- Pressure tube of a hand-pumped jack, standing inside its oil reservoir. 3,000 a year.
- Datum: the floor of the jack base's socket; heights go up from there.
- Base: M60 x 1.5 socket, 13 mm deep, with an O-ring in its floor, in a groove 48.6 mm across inside and 53.6 mm outside. The joint is tightened with 550 Nm.
- Ram: 48 mm piston with a nylon cup whose lip stands at 3.5 mm when the ram is down. Stroke 152 mm, then 2 mm more to a solid stop.
- Top nut: M52 x 1.5, its lower end at 172 mm. It stops the ram.
- Reservoir shell: its crown is clamped on the cylinder's end at 181.5 mm. Inside, the crown is flat to 60 mm across, then slopes down at 42 degrees.
- Oil: up to 650 bar below the piston. Past 152 mm it must escape to the reservoir without any seal crossing a hole.

With a 48 mm bore and 58 mm outside, the wall is 5 mm. At 65 MPa the hoop stress at the bore is 65 x (29² + 24²) / (29² - 24²) = 348 MPa. With the pressure on that face, Tresca's rule gives 413 MPa. S355 would yield, so I turn the cylinder from quenched and tempered 42CrMo4 tube and hone the bore for the cup.

The foot has the M60 thread and seats steel on steel over the O-ring. The head is 65 mm across, to leave a wall outside the M52 thread, and has a 60 mm hexagon for the 550 Nm. Its top edge is bevelled to 58 mm, as a square corner would strike the shell's slope.

For the end of the stroke, a round flute 0.4 mm deep starts in the bore at 155.5 mm, where the cup's lip then stands. Oil runs along it behind the cup and out through a 2 mm vent at the top of the bore. The lip only passes over the shallow flute, never over a hole.

The part in build123d (millimetres):

```python
"""Cylinder. Honed tube, screwed down steel on steel over its O-ring: 550 N m clamps with 46 kN, and 650 bar lifts with 29. Drawn at its height in the jack: z = 0 is the underside of the jack's base, and the socket's floor is at z = 14"""

from math import sqrt
from build123d import *

STROKE, OVERRUN = 152, 2  # under load; beyond it the bypass is open
RAM_TRAVEL = STROKE + OVERRUN
FLOOR_Z = 14
COLLAR_H = 27
RELIEF_W = 2.5
RELIEF_OVER = 0.5
BORE, CYLINDER_D, CYLINDER_WAIST_D, JACK_PITCH = 48, 60, 58, 1.5  # M60 x 1.5 in the base
CYLINDER_AF, CYLINDER_HEAD_D, CYLINDER_HEAD_Z, CYLINDER_SEAT_D, WAIST_RAMP = 60, 65, 178, 58, 3
BYPASS_R, BYPASS_DEPTH, BYPASS_VENT_D = 3, 0.4, 2  # a shallow round flute in the bore, and its outlet above the piston
PISTON_L = 18
PISTON_GROOVE_Z = 3.5
SHELL_TOP = 197
SHELL_T = 1.5
NUT_THREAD = 52
CYLINDER_TOP = SHELL_TOP - SHELL_T
NUT_UNDER = FLOOR_Z + PISTON_L + RAM_TRAVEL
CYLINDER_THREAD_TOP = COLLAR_H + 2 * JACK_PITCH
CYLINDER_RELIEF_Z = NUT_UNDER - 0.5 - RELIEF_W
BYPASS_Z = FLOOR_Z + PISTON_GROOVE_Z + STROKE + sqrt(BYPASS_DEPTH * (2 * BYPASS_R - BYPASS_DEPTH))  # centre of the flute's round end
BYPASS_Y, BYPASS_VENT_Z = BYPASS_R - BYPASS_DEPTH - BORE / 2, CYLINDER_RELIEF_Z + RELIEF_W / 2
ON_BASE = (Align.CENTER, Align.CENTER, Align.MIN)

relief, thread_end = (NUT_THREAD + RELIEF_OVER) / 2, CYLINDER_RELIEF_Z + RELIEF_W
foot, waist, head, seat = CYLINDER_D / 2, CYLINDER_WAIST_D / 2, CYLINDER_HEAD_D / 2, CYLINDER_SEAT_D / 2
with BuildPart() as cylinder:
    with BuildSketch(Plane.XZ) as wall:
        Polygon((BORE / 2, FLOOR_Z), (foot, FLOOR_Z), (foot, CYLINDER_THREAD_TOP), (waist, CYLINDER_THREAD_TOP + WAIST_RAMP),
                (waist, CYLINDER_HEAD_Z - WAIST_RAMP), (head, CYLINDER_HEAD_Z), (head, CYLINDER_TOP - head + seat), (seat, CYLINDER_TOP),
                (NUT_THREAD / 2, CYLINDER_TOP), (NUT_THREAD / 2, thread_end), (relief, thread_end), (relief, CYLINDER_RELIEF_Z),
                (BORE / 2 + 0.7, CYLINDER_RELIEF_Z), (BORE / 2, CYLINDER_RELIEF_Z - 2), align=None)
        chamfer(wall.vertices().group_by(Axis.Y)[0].sort_by(Axis.X)[-1], 1)
    revolve(axis=Axis.Z)
    with BuildSketch(Plane.XY.offset(CYLINDER_HEAD_Z - WAIST_RAMP)):
        Circle(CYLINDER_AF)
        RegularPolygon(CYLINDER_AF / sqrt(3), 6, mode=Mode.SUBTRACT)
    extrude(amount=CYLINDER_AF, mode=Mode.SUBTRACT)
    # Past the stroke, oil runs along this flute behind the piston's cup and out by the vent, so that no seal crosses a hole
    with Locations((0, BYPASS_Y, BYPASS_Z)):
        Cylinder(BYPASS_R, CYLINDER_TOP - BYPASS_Z, align=ON_BASE, mode=Mode.SUBTRACT)
        Sphere(BYPASS_R, mode=Mode.SUBTRACT)
    with BuildSketch(Plane.XZ):
        with Locations((0, BYPASS_VENT_Z)):
            Circle(BYPASS_VENT_D / 2)
    extrude(amount=CYLINDER_D, mode=Mode.SUBTRACT)

result = cylinder.part
```
